Between shoulder and elbow of a six-axis industrial robot, this link carries the elbow, forearm and 20 kg load, 65 kg in all, whose middle plane lies to one side of it. Taking that plane and the shoulder axis as zero, it bolts to two reducer faces that lie 100 to the side: at the shoulder Ø196 with 18 M8 on radius 88 and six M10 on radius 66, and 705 further on, at the elbow, Ø140 with nine M8 on radius 55 and three on radius 39, all in three clusters at 30°, 150° and 270°. The shoulder brings up to 2,695 N m and turns at up to 145°/s, and at the ends of travel weight adds about 1,010 when the link meets fixed polyurethane buffers, 20 thick, 138 to 175 from the shoulder axis and 46 to 90 to the side; a buffer for the elbow sits on the link 120 from the elbow axis, cables run along it, pins for zeroing join it to the turntable (Ø8, 143 behind the shoulder axis) and to the elbow (Ø6, 138 from the elbow axis), and 300 are made a year.

The load hangs about 0.17 m beside the link, which twists it by 65 × 9.81 × 0.17 = 108 N m while the shoulder bends it. A hollow box resists both, and a cored sand casting in ductile iron makes it in one piece with its pads and bosses.

The box has 8 mm walls. It is 232 wide at the shoulder, 146 at the waist and 176 at the elbow. At the waist it is about 86 deep, and the full 2,695 N m gives about 21 MPa there. Two Ø62 openings lie near the middle of the bending section, where they cost little strength.

Recesses open on the outer side let every carrier screw be driven from there. Their pads leave 30 mm under the heads after spot facing.

A 54 mm square boss meets the shoulder buffers. The steady push there is 3,705 / 0.163 = 22.7 kN, which gives about 35 MPa at its root. A blow is worse: stretched out and loaded, the arm has about 135 kg m² about the shoulder, the motor's rotor, geared 121:1, adds about 24, and at 145°/s they bring 159 × 2.53² / 2 = 509 J. If the buffer gives 10 mm with evenly rising force, the peak is 2 × (509 / 0.010 + 22,700) = 147 kN. A boss 42 mm square would see about 490 MPa at the root and bend, while common ductile iron yields at 250 to 370. At 54 mm square the same blow gives about 230 MPa in bending, and 260 with the twist, so the iron is EN-GJS-500-7, which yields at about 300 in that thickness. The boss's inner face lies 151 from the shoulder axis. Its sides stand 27 from the link's middle line, 6 mm more than those of a 42 mm boss, so the turntable's designer is asked to set each buffer back 6 mm, without thinning the lug behind it; the link's travel then stays the same. A rib behind the boss ties both flanks together.

The model, in FreeCAD:

```python
"""Upper arm. J2 is the shoulder axis and J3 the elbow axis; z runs from J2 to J3, and y from the load's middle plane toward the link."""

from math import cos, hypot, radians, sin, tan

import FreeCAD as App
import Part
from FreeCAD import Vector

FAR = 1  # along y
NEAR = -1
DRAFT = 1
PITCH = {4: 0.7, 5: 0.8, 8: 1.25, 12: 1.75}
CLEARANCE = {8: 9, 10: 11}
COUNTERBORE = {8: 14, 10: 17.5}
EDGE_BREAK = 0.5  # on cut edges that a hand meets
SPOT_FACE = 3  # under the carrier screws, deep enough to clean up a cored face


def polar(r, angle, centre=(0, 0)):
    return centre[0] + r * cos(radians(angle)), centre[1] + r * sin(radians(angle))


def on_y(y, points):
    return [Vector(x, y, z) for x, z in points]


def revolved(profile, way):
    """A solid of revolution about y from (diameter, depth) corners."""
    points = [Vector(d / 2, way * depth, 0) for d, depth in dict.fromkeys(profile)]
    return Part.Face(Part.makePolygon(points + points[:1])).revolve(Vector(0, 0, 0), Vector(0, 1, 0), 360)


def holes(at, way, d, depth, head=(0, 0), lead=0, end=None):
    """Cutters for like holes: their mouths, the way in, and the depth of the full diameter or of the thread."""
    wide, sunk = head  # counterbore: diameter, depth
    profile = [(0, 0), (wide, 0), (wide, sunk), (d, sunk)] if sunk else [(0, 0), (d + 2 * lead, 0), (d, lead)]
    cutter = revolved(profile + [(d, depth)] + (end or [(0, depth)]), way)
    return [cutter.translated(place) for place in at]


def tapped(at, way, size, depth, head=(0, 0), lead=0):
    drill_d = round(size - PITCH[size] + 0.01, 1)
    deep = depth + 3 * PITCH[size]
    end = [(drill_d, depth), (drill_d, deep), (0, deep + drill_d / 2 * tan(radians(20)))]
    return holes(at, way, size, depth, head, lead, end)


def clear(at, way, size, depth, sunk):
    return holes(at, way, CLEARANCE[size], depth, (COUNTERBORE[size], sunk))


def port(at, way, depth):
    """M8 x 1, for a taper plug DIN 906."""
    return holes(at, way, 8, depth)


def earth_threads(at, way):
    """M4 in a bare spot face, one for each wire."""
    return tapped(at, way, 4, 9, head=(16, 1.5))


UPPER_ARM = 705
J3_ZERO = 60  # J3 is pinned at this angle for zeroing, every other axis at 0
OUTPUTS = [(0, 196), (UPPER_ARM, 140)]  # the reducers' outputs: place, diameter
J2_CLUSTERS, J3_CLUSTERS = (30, 150, 270), (30, 150, 270)
J2_OUTER = [polar(88, a + 12 * (k - 2.5)) for a in J2_CLUSTERS for k in range(6)]
J2_INNER = [polar(66, a + side * 10.5) for a in J2_CLUSTERS for side in (-1, 1)]
J3_BOLTS = [polar(r, a + turn) for a in J3_CLUSTERS for r, turn in ((55, -16), (55, 0), (55, 16), (39, 0))]
ARM_FACE = 100
J2_BOSS = (54, 178, 48)  # on the upper arm: side, its middle from J2, y of its end; in EN-GJS-500-7 it bears a blow at full speed
J2_ZERO_R = 143
ARM_ENDS = (116, 88)  # radii round J2 and J3
ARM_EDGE = [(97, 114), (86, 198), (79, 270), (73, 400), (73, 477), (75, 537), (81, 640)]  # half width, place
ARM_BACK = [(138, -120), (173, 0), (202, 110), (214, 220), (215, 400), (208, 520), (194, 600), (165, 705), (138, 800)]
ARM_BELLY = [(100, 105), (110, 175), (126, 250), (129, 380), (126, 505), (111, 575), (100, 628)]
ARM_WALL, ARM_FLOOR, ARM_PADS, ARM_BOSS = 8, 126, 133, 95
ARM_OPENINGS, ARM_OPENING_D = (266, 502), 62
ARM_RECESSES = (101, 78)  # radii
ARM_RIB_Y = 140  # a rib behind the J2 boss joins the two flanks
J3_BUFFER = (120, 26, 25)  # radius, width, half angle
J3_BUFFER_BOLTS = [polar(J3_BUFFER[0], 270 + side * 11) for side in (-1, 1)]
ARM_SEATS = [holes([Vector(0, ARM_BOSS, z)], FAR, d, ARM_FACE - ARM_BOSS, lead=0.8) for z, d in OUTPUTS]
ARM_BOLTS = [clear(on_y(ARM_PADS, [(x, z + lift) for x, z in points]), NEAR, size, ARM_PADS - ARM_FACE, SPOT_FACE)
             for points, size, lift in ((J2_OUTER, 8, 0), (J2_INNER, 10, 0), (J3_BOLTS, 8, UPPER_ARM))]
J2_BOSS_THREAD = tapped(on_y(J2_BOSS[2], [(0, 165)]), FAR, 12, 16, lead=EDGE_BREAK)  # for a block that narrows the range
J3_BUSH_D, BUSH_SUNK = 18, 6  # steel bushes in the J3 buffer take the blow into the arm
BUSH_PLACES = [(x, UPPER_ARM + z) for x, z in J3_BUFFER_BOLTS]
BUSH_SEATS = holes(on_y(ARM_BOSS, BUSH_PLACES), FAR, J3_BUSH_D, BUSH_SUNK, lead=0.3)
BUFFER_THREADS = tapped(on_y(ARM_BOSS + BUSH_SUNK, BUSH_PLACES), FAR, 8, 11.5)
ARM_GREASE = port(on_y(ARM_FLOOR, [(0, 80), (0, UPPER_ARM + 54)]), NEAR, ARM_FLOOR - ARM_FACE)
HOSE_PADS, HOSE_PAD_Y = (160, 500), 217
HOSE_PAD_THREADS = tapped(on_y(HOSE_PAD_Y, [(x, z) for z in HOSE_PADS for x in (-18, 18)]), NEAR, 5, 8, lead=EDGE_BREAK)
DRAIN_PLACES, DRAIN_D = on_y(HOSE_PAD_Y, [(0, z) for z in ARM_OPENINGS]), 5
ARM_DRAINS = holes(DRAIN_PLACES, NEAR, DRAIN_D, 18)  # for the milling fixture's screws, then left open
EAR_Y, EAR_DEPTH, EAR_HOLE_D = 116, 12, 8
EAR_PLACES = on_y(EAR_Y, [(0, -J2_ZERO_R)])
ARM_EAR_HOLE = holes(EAR_PLACES, NEAR, EAR_HOLE_D, EAR_DEPTH, lead=EDGE_BREAK)
BRACKET_THREADS = tapped(on_y(ARM_FLOOR, [(x, z) for z in (46 - 18, UPPER_ARM - 96 + 18) for x in (-15, 15)]), NEAR, 5, 7.5)
ZERO_R, ZERO_ANGLE = 138, -3
ARM_ZERO_HOLE = holes(on_y(106, [polar(ZERO_R, ZERO_ANGLE - J3_ZERO, (0, UPPER_ARM))]), FAR, 6, 14, (8, 4.5))
ARM_EARTH = earth_threads(on_y(ARM_FLOOR, [(-42, -32), (-50, -12)]), NEAR)


def arc(y, centre, r, start, sweep):
    return Part.Arc(*on_y(y, [polar(r, start + sweep * t, centre) for t in (0, 0.5, 1)])).toShape()


def spline(points, *tangents):
    """An edge through the points, with the tangents at its two ends."""
    curve = Part.BSplineCurve()
    if tangents:
        curve.interpolate(Points=points, InitialTangent=tangents[0], FinalTangent=tangents[1])
    else:
        curve.interpolate(points)
    return curve.toShape()


def rectangle(z, width, height):
    x, half = width / 2, height / 2
    return [(-x, z - half), (x, z - half), (x, z + half), (-x, z + half)]


def rounded(y, outline, corner):
    """The closed outline at y, with rounded corners."""
    points = on_y(y, outline)
    corners = []
    for before, point, after in zip(points[-1:] + points[:-1], points, points[1:] + points[:1]):
        back, ahead = (before - point).normalize(), (after - point).normalize()
        half = back.getAngle(ahead) / 2
        inward = (back + ahead).normalize()
        setback = corner / tan(half)
        corners.append((point + back * setback, point + inward * (corner / sin(half) - corner), point + ahead * setback))
    edges = []
    for this, following in zip(corners, corners[1:] + corners[:1]):
        edges += [Part.Arc(*this).toShape(), Part.makeLine(this[2], following[0])]
    return Part.Wire(edges)


def disc(y, centre, d, height):
    """A cylinder from y toward the link."""
    return Part.makeCylinder(d / 2, height, Vector(centre[0], y, centre[1]), Vector(0, 1, 0))


def prism(y, outline, height, corner):
    """A prism with rounded corners, from y toward the load."""
    return Part.Face(rounded(y, outline, corner)).extrude(Vector(0, -height, 0))


def edges_at(body, y):
    """The edges that lie wholly in the plane at y."""
    return [e for e in body.Edges if abs(e.BoundBox.YMin - y) < 0.01 and abs(e.BoundBox.YMax - y) < 0.01]


def rim(body, way):
    """The edges round the faces that look that way along y."""
    edges = []
    for face in body.Faces:
        u0, u1, v0, v1 = face.ParameterRange
        if way * face.normalAt((u0 + u1) / 2, (v0 + v1) / 2).y > 0.5:
            edges += face.Edges
    return [e for e in edges if sum(e.isSame(other) for other in edges) == 1]


def deburr(body, places, d, lead=0):
    """Chamfers the mouths that no countersink reaches; they are broken by hand."""
    def on_wall(p):
        return any(abs(hypot(p.x - at.x, p.z - at.z) - d / 2) < 0.01 and p.y < at.y - 2 * lead + 0.01 for at in places)

    edges = [e for e in body.Edges if all(on_wall(v.Point) for v in e.Vertexes) and e.BoundBox.YLength < 1]
    return body.makeChamfer(EDGE_BREAK, edges)


def blend(body, shape, radius):
    """Adds a body, with a fillet along the seam."""
    joined = body.fuse(shape)
    old = [e.CenterOfMass for e in body.Edges + shape.Edges]
    # the seam runs across y; the other new edges are the shape's own, cut short
    seam = [e for e in joined.Edges
            if e.BoundBox.YLength < e.Length / 2 and all((e.CenterOfMass - centre).Length > 0.01 for centre in old)]
    return joined.makeFillet(radius, seam)


def arm_blank(inset, back_corner, belly_corner):
    """The upper arm's waisted plan crossed with its bowed side view, less a wall all round."""
    big, small = (r - inset for r in ARM_ENDS)
    plans = []
    for y in (ARM_BOSS, 235):
        less = (y - ARM_FACE - 20) * tan(radians(DRAFT))
        start, end = polar(big - less, 14), polar(small - less, -9, (0, UPPER_ARM))
        points = [start, *[(x - inset - less, z) for x, z in ARM_EDGE], end]
        edge = spline(on_y(y, points), *on_y(0, [polar(1, 104), polar(1, 81)]))
        plans.append(Part.Wire([edge,
                                arc(y, (0, UPPER_ARM), small - less, -9, 198),
                                edge.mirror(Vector(0, 0, 0), Vector(1, 0, 0)),
                                arc(y, (0, 0), big - less, 166, 208)]))
    plan = Part.makeLoft(plans, True, True)

    back = [Vector(-150, y - inset, z) for y, z in ARM_BACK]
    belly = [Vector(-150, y + inset, z) for y, z in ARM_BELLY]
    low, high = (Vector(-150, ARM_FACE + inset, ARM_BACK[k][1]) for k in (0, -1))
    view = Part.Wire([spline(back),
                      Part.makeLine(back[-1], high),
                      Part.makeLine(high, belly[-1]),
                      spline(belly, Vector(0, 0, 1), Vector(0, 0, 1)),
                      Part.makeLine(belly[0], low),
                      Part.makeLine(low, back[0])])
    blank = plan.common(Part.Face(view).extrude(Vector(300, 0, 0)))
    blank = blank.makeFillet(belly_corner, rim(blank, NEAR))
    return blank.makeFillet(back_corner, rim(blank, FAR))


def upper_arm_skin():
    radius, width, half = J3_BUFFER
    side, middle, end = J2_BOSS
    boss = prism(ARM_RIB_Y, rectangle(middle, side, side), ARM_RIB_Y - end, 8)
    skin = blend(arm_blank(0, 12, 8), boss, 4)

    seats = [disc(ARM_BOSS, (0, z), d + 13, 12) for z, d in OUTPUTS]
    j3, r = (0, UPPER_ARM), width / 2 + 1
    first, last = 270 - half, 270 + half
    slot = Part.Wire([arc(ARM_BOSS, j3, radius + r, first, 2 * half),
                      arc(ARM_BOSS, polar(radius, last, j3), r, last, 180),
                      arc(ARM_BOSS, j3, radius - r, last, -2 * half),
                      arc(ARM_BOSS, polar(radius, first, j3), r, first - 180, 180)])
    buffer = Part.Face(slot).extrude(Vector(0, 24, 0))
    ear = prism(EAR_Y, [(-28, -95), (-18, -158), (18, -158), (28, -95)], EAR_DEPTH, 8)
    for shape in (*seats, buffer, ear):
        skin = skin.fuse(shape)

    less = 14 * tan(radians(10))
    for z in HOSE_PADS:
        hose_pad = Part.makeLoft([rounded(HOSE_PAD_Y - 14, rectangle(z, 62, 34), 9),
                                  rounded(HOSE_PAD_Y, rectangle(z, 62 - 2 * less, 34 - 2 * less), 9 - less)], True, True)
        hose_pad = hose_pad.makeFillet(2, edges_at(hose_pad, HOSE_PAD_Y))
        skin = blend(skin, hose_pad, 3)
    return skin


def upper_arm_room():
    """The hollow, the two recesses with their bolting pads, and the two round openings."""
    room = arm_blank(ARM_WALL, 6, 6)
    room = room.common(Part.makeBox(300, 300, 560, Vector(-150, 0, 72)))
    for z, r in zip((0, UPPER_ARM), ARM_ENDS):
        room = room.cut(disc(ARM_FLOOR + 4 - 50, (0, z), 2 * r + 4, 50))

    less = 110 * tan(radians(DRAFT))
    room = room.fuse(Part.makeCone(ARM_RECESSES[0], ARM_RECESSES[0] - less, 110, Vector(0, ARM_FLOOR, 0), Vector(0, 1, 0)))
    outlines = []
    for y, inset in ((ARM_FLOOR, 0), (ARM_FLOOR + 110, less)):
        top_centre, top_r = (0, UPPER_ARM), ARM_RECESSES[1] - inset
        tip_centre, tip_r = (0, UPPER_ARM - 88), 45 - inset
        left = on_y(y, [polar(top_r, 202, top_centre), polar(tip_r, 202, tip_centre)])
        right = on_y(y, [polar(tip_r, 338, tip_centre), polar(top_r, -22, top_centre)])
        outlines.append(Part.Wire([arc(y, top_centre, top_r, -22, 224), Part.makeLine(*left),
                                   arc(y, tip_centre, tip_r, 202, 136), Part.makeLine(*right)]))
    room = room.fuse(Part.makeLoft(outlines, True, True))

    solid = []
    for a in J2_CLUSTERS:
        solid.append(prism(ARM_PADS, [polar(r, a + t) for r, t in ((52, -22), (72, -26), (76, -38), (125, -38), (135, 0), (125, 38), (76, 38), (72, 26), (52, 22))], 10, 5))
    for a in J3_CLUSTERS:
        solid.append(prism(ARM_PADS, [polar(r, a + t, (0, UPPER_ARM)) for r, t in ((24, 0), (58, -31), (68, -16), (68, 16), (58, 31))], 10, 7))
    solid.append(Part.makeBox(300, ARM_RIB_Y - ARM_FACE, J2_BOSS[0], Vector(-150, ARM_FACE, J2_BOSS[1] - J2_BOSS[0] / 2)))
    for place in BUSH_PLACES:
        solid.append(disc(ARM_FACE, place, J3_BUSH_D + 4, ARM_FLOOR - ARM_FACE))
    for x in (-32, 32):
        rib = [Vector(x - 3, y, z) for y, z in ((110, 560), (150, 560), (150, 585), (128, 640), (110, 640), (110, 560))]
        solid.append(Part.Face(Part.makePolygon(rib)).extrude(Vector(6, 0, 0)))
    for shape in solid:
        room = room.cut(shape)

    for z in ARM_OPENINGS:
        room = room.fuse(disc(ARM_FACE + 10, (0, z), ARM_OPENING_D, 45))
    return room


arm = upper_arm_skin().cut(upper_arm_room())
for y in (ARM_BOSS, J2_BOSS[2]):
    arm = arm.makeChamfer(EDGE_BREAK, edges_at(arm, y))
for cutters in (*ARM_SEATS, BUSH_SEATS, *ARM_BOLTS, J2_BOSS_THREAD, BUFFER_THREADS, ARM_GREASE, ARM_EAR_HOLE,
                ARM_ZERO_HOLE, HOSE_PAD_THREADS, ARM_DRAINS, ARM_EARTH, BRACKET_THREADS):
    arm = arm.cut(cutters)
arm = deburr(arm, EAR_PLACES, EAR_HOLE_D, EDGE_BREAK)
arm = deburr(arm, DRAIN_PLACES, DRAIN_D)

result = arm
Part.show(result)
```
